Design the cover that closes the top of a rotary evaporator's column, hides the fixings there and keeps drips out; it carries no working load, is wiped with ethanol and may be splashed with acetone. The column is 100 mm wide at the front, 82 at the back and 105 deep; its sides are arcs that bow outward, 97 mm apart halfway back, and its corners have a 6 mm radius. On it lies a 3 mm steel plate whose edge is 2.3 mm inside that outline, with an M3 thread 24 mm behind the middle of the front edge. Above the column's end, rod ends 16 mm across rise 5 mm at 27 mm either side of that thread, and four screw heads 8.5 mm across rise 8 mm near the corners; a disc 26 mm across and 1 mm thick will cover the cap's own screw, and 3,000 caps a year are needed.

A thin shell with a screw boss, at 3,000 a year, suits injection moulding. PBT-GF30 is semi-crystalline and stands ethanol and acetone splashes that would crack ABS.

The cap is 16 mm high with 2.5 mm walls, so its ceiling clears the screw heads by 5.5 mm. The skirt stands on the column and fits round the steel plate with about 0.4 mm of play, which centres it without pins. Outside, it overhangs the column by 0.6 mm, so a small mismatch between the two outlines does not expose the sawn edge.

One M3 screw holds it. The boss reaches down to the plate, so tightening does not bend the top. Its floor is 2 mm thick, under an 8.6 mm well for the screw head.

A recess 26.3 mm across and 1 mm deep takes the covering disc flush. A shallow flat, 26 mm wide, runs down the middle of the front. The sides have 1 degree of draft.

The model, in CadQuery:

```python
"""Cap."""

from math import hypot, radians, sqrt, tan
import cadquery as cq

WALL = 2.5
PLATE = 3
COLUMN_W = 100
COLUMN_BACK_W = 82
COLUMN_D = 105
COLUMN_TOP = 514
HEIGHT, PLUG_Y, PLUG_D, PLUG_T = 530, 24, 26, 1


def post(at, d, length, draft=0):
    """A round feature that narrows by its draft."""
    if draft:
        end = d / 2 - length * tan(radians(draft))
        return cq.Workplane(obj=cq.Solid.makeCone(d / 2, end, length, cq.Vector(*at)))
    return cq.Workplane("XY", origin=at).circle(d / 2).extrude(length)


def column_outline(inset=0):
    front, back = COLUMN_W / 2, COLUMN_BACK_W / 2
    middle = front - 1.5

    # centre and radius of the arc through the front, middle and back of a side
    cx = (front**2 + back**2 - 2 * middle**2 + COLUMN_D**2 / 2) / (2 * (front + back - 2 * middle))
    cy = ((front - back) * cx - (front**2 - back**2 - COLUMN_D**2) / 2) / COLUMN_D
    r = hypot(front - cx, cy) - inset

    def side(y):
        return cx + sqrt(r**2 - (y - cy) ** 2)

    y0, y1, y2 = inset, COLUMN_D / 2, COLUMN_D - inset
    outline = (
        cq.Workplane("XY")
        .moveTo(-side(y0), y0)
        .lineTo(side(y0), y0)
        .threePointArc((side(y1), y1), (side(y2), y2))
        .lineTo(-side(y2), y2)
        .threePointArc((-side(y1), y1), (-side(y0), y0))
        .close()
    )
    return cq.Sketch().face(outline.val()).vertices().fillet(6 - inset).reset()


def cap_body():
    h = HEIGHT - COLUMN_TOP
    notch = (
        cq.Workplane("XY")
        .rect(PLUG_D, 5.4)
        .extrude(h + 2)
        .rotate((0, 0, 0), (1, 0, 0), -1)
        .translate((0, -2.9, -1))
    )
    return (
        cq.Workplane("XY")
        .placeSketch(column_outline(-0.6))
        .extrude(h, taper=1)
        .faces(">Z")
        .edges()
        .chamfer(1)
        .cut(notch)
        .cut(post((0, PLUG_Y, h - PLUG_T), PLUG_D + 0.3, 2))
        .cut(post((0, PLUG_Y, PLATE + 2), 8.6, h, -1))
    )


h = HEIGHT - COLUMN_TOP
room = (
    cq.Workplane("XY")
    .placeSketch(column_outline(WALL - 0.6))
    .extrude(h - WALL, taper=1)
    .faces(">Z")
    .edges()
    .chamfer(0.8)
    .cut(post((0, PLUG_Y, PLATE), 12.6, h, -1))
)
cap = cap_body().cut(room).cut(post((0, PLUG_Y, 0), 3.6, h))

result = cap
```
